We need a clamp that grips the top of a crane rail and takes a vertical M16 thread, either a hanger rod or a clevis.

- Datum: the rail's top edge, on its centreline. The head is two 3 mm lips that flare outward at 45° from a 6 mm neck.
- The lips' undersides lie 13.6 mm from the centreline at 2.1 mm below the datum, and 5.7 mm at 10 mm below.
- The M16 thread is on the centreline, pointing up. A nut 24 mm across flats locks it from above.
- Worst pull is 2 kN, straight down on the rail.
- The clamp goes on from the rail's end, can be set anywhere along it, and must not creep afterwards.
- Indoor use. We need 2,400 a year.

The clamp has to hold two sloping lips over some length, carry a full M16 thread and lock in place. A dovetail does the first job: its 45° flanks lie flat under both lips for 70 mm.

I saw it from bright flat S235 bar, 48 mm wide and 35 mm high, mill the dovetail from below and tap from above. Nothing needs forming, and the bar's own faces stay as they are. But 48 mm, as drawn, isn't a stock width: before it is made, the clamp must become 50 mm wide, to suit 50 x 35 mm bar. Each wall then gains 1 mm.

The dovetail is 11 mm deep, with about 0.9 mm of air over the rail. That leaves 24 mm for the M16 thread, 1.5 diameters. Beside the dovetail's roof each wall is 7.4 mm thick. At 1 kN a side, the 45° push bends it to about 30 N/mm², low for this steel.

An M8 set screw, 24 mm from the centre, presses down between the flared lips and stops creep. There it clears the M16 nut's corners by 6 mm. Its thrust bends the walls too, so tighten it to 4 N·m and no more. That gives about 2.5 kN, which lands at the dovetail's mouth on some 26 mm of wall and adds about 140 N/mm² there: 170 in all, against a yield of 235. At 10 N·m the walls would bend open.

The model, in OpenSCAD:

```openscad
// Track clamp. x runs along the rail, and z up from the rail's underside; the brief's datum, the rail's top edge, is at z = 105.06.

$fn = 96;
eps = 0.01;

RAIL_T = 3;
RAIL_NECK = 93;
CLAMP_L = 70;
CLAMP_W = 48;
CLAMP_Z = [95, 130];
CLAMP_ROOF = 106;
CLAMP_MOUTH = 2 * (RAIL_T / 2 + CLAMP_Z[0] - RAIL_NECK + RAIL_T / 2 / sin(45));
CLAMP_ROD = [0, 0, 16];  // x, y, diameter
CLAMP_LOCK = [24, 0, 8];

mouth = CLAMP_MOUTH / 2;
roof = mouth + CLAMP_ROOF - CLAMP_Z[0];

module dovetail() {
    rotate([90, 0, 90])
        linear_extrude(CLAMP_L + 2 * eps, center = true)
            polygon([
                [-mouth, CLAMP_Z[0] - eps], [mouth, CLAMP_Z[0] - eps],
                [mouth, CLAMP_Z[0]], [roof, CLAMP_ROOF],
                [-roof, CLAMP_ROOF], [-mouth, CLAMP_Z[0]]
            ]);
}

// A hole from the top of the clamp into the dovetail.
module drill(hole) {
    translate([hole[0], hole[1], CLAMP_ROOF - eps])
        cylinder(d = hole[2], h = CLAMP_Z[1] - CLAMP_ROOF + 2 * eps);
}

difference() {
    translate([-CLAMP_L / 2, -CLAMP_W / 2, CLAMP_Z[0]])
        cube([CLAMP_L, CLAMP_W, CLAMP_Z[1] - CLAMP_Z[0]]);
    dovetail();
    drill(CLAMP_ROD);
    drill(CLAMP_LOCK);
}
```
